- Carries one side of an equipment bay at the end of a heavy vehicle, and ties the end wall to the main frame.
- Datum: middle of its root face; x along the beam, y left, z up.
- Root: against the side of a cross beam 250 high, a hollow section with its corners rounded to 20. Far end: against the end wall at x = 712. Both are mild steel.
- A tower wall meets it at y = 75, an equipment tray at y = -75.
- The bay's cover lies on top, at z = 125. Its M6 screws come at x = 27, 351 and 675, y = 40.
- Two bundles of hoses and cables, each up to 45 across, cross it at x = 50, z = 40 and -40.
- Load at the far end, upward: 29 kN in service, 100 kN if a lifting ram reaches its relief pressure.
- Indoors, splashes. 40 a year.

The neighbours set a depth of 250 and a width of 150, so a standard hollow section fits with no fabrication: 150 x 250 x 10 in S235, sawn to 712.

As a cantilever it sees 29 kN x 0.712 m = 20.6 kNm. With a section modulus of about 470 cm³ that is 44 MPa, and 151 MPa at relief pressure, against a yield of 235.

This holds only if the whole section is welded at the root. The cross beam's rounded corners leave the top and bottom walls standing 3 to 20 mm off it, so a plain fillet will not do there: the groove is filled with weld to the full 10 mm and dressed flush. Held by its side walls alone, over the 210 mm that touch, the root would see about 480 MPa at relief pressure.

The bundles cross near the root, where bending is greatest. Two 50 mm holes through both side walls leave room for grommets. At 40 mm from the axis they cost about 6% of the second moment of area; nearer the flanges they would cost more.

The 10 mm top wall is thick enough to take the cover's three M6 threads directly. They are tapped after welding with the cover as the jig, so weld distortion cannot shift them. The sawn ends are chamfered 0.3.

The part in OpenSCAD (millimetres):

```openscad
// Left stub beam.

$fn = 96;

LENGTH = 3000;
WIDTH = 2360;
CLEAR = 60;  // lower edge above the floor, empty and with the lift down
BEAM_H = 250;
BEAM_WALL = 10;
HALF = 360;
WALL = 8;
TOWER_X = LENGTH / 2 - HALF;
TOWER_Y = WIDTH / 2 - HALF;
GAP_X = TOWER_X - HALF;
GAP_Y = TOWER_Y - HALF;
INSIDE_X = LENGTH / 2 - WALL;
EDGE_BREAK = 0.3;  // on the cut edges that a hand meets; it is drawn on the plates and sawn bars that fit neither tumbler nor mill, which are dressed to it by hand
LONG_W = 150;
LEDGE_X = [807, 1455];
WAY_D = 50;  // diameter of the cable ways
WAY_Z = CLEAR + BEAM_H / 2;  // height of the beam's neutral axis above the floor
STUB_WAY_X = 830;
STUB_WAYS = [WAY_Z - 40, WAY_Z + 40];
BAY_SCREW_Y = 425;
BAY_SCREWS = [for (x = [LEDGE_X[0], (LEDGE_X[0] + LEDGE_X[1]) / 2, LEDGE_X[1]]) [x, BAY_SCREW_Y]];

side = 1;
eps = 0.01;

// A hole from the origin down.
module drilled(d, depth) {
    translate([0, 0, -depth])
        cylinder(d = d, h = depth + eps);
}

// Hulls the children, set at the corner centres of a w by h section.
module rounded(w, h, r) {
    hull()
        for (x = [-1, 1], y = [-1, 1])
            translate([x * (w / 2 - r), y * (h / 2 - r), 0])
                children();
}

// The outside of the beam, with its sawn ends chamfered.
module outside(w, h, r, length) {
    rounded(w, h, r) {
        translate([0, 0, EDGE_BREAK])
            cylinder(r = r, h = length - 2 * EDGE_BREAK);
        cylinder(r = r - EDGE_BREAK, h = length);
    }
}

// The chamfer around the mouth of the bore.
module mouth(w, h, r) {
    rounded(w, h, r)
        translate([0, 0, -eps])
            cylinder(r1 = r + EDGE_BREAK + eps, r2 = r, h = EDGE_BREAK + eps);
}

// A hollow beam, EN 10219, along x.
module tube(w, h, wall, length) {
    inner_w = w - 2 * wall;
    inner_h = h - 2 * wall;
    rotate([90, 0, 90])
        difference() {
            outside(w, h, 2 * wall, length);
            rounded(inner_w, inner_h, wall)
                translate([0, 0, -eps])
                    cylinder(r = wall, h = length + 2 * eps);
            mouth(inner_w, inner_h, wall);
            translate([0, 0, length])
                mirror([0, 0, 1])
                    mouth(inner_w, inner_h, wall);
        }
}

difference() {
    tube(LONG_W, BEAM_H, BEAM_WALL, INSIDE_X - GAP_X);
    for (z = STUB_WAYS)
        translate([STUB_WAY_X - GAP_X, LONG_W / 2, z - WAY_Z])
            rotate([-90, 0, 0])
                drilled(WAY_D, LONG_W + eps);
    for (p = BAY_SCREWS)
        translate([p[0] - GAP_X, side * (p[1] - GAP_Y + LONG_W / 2), BEAM_H / 2])
            drilled(6, BEAM_WALL + 1);
}
```
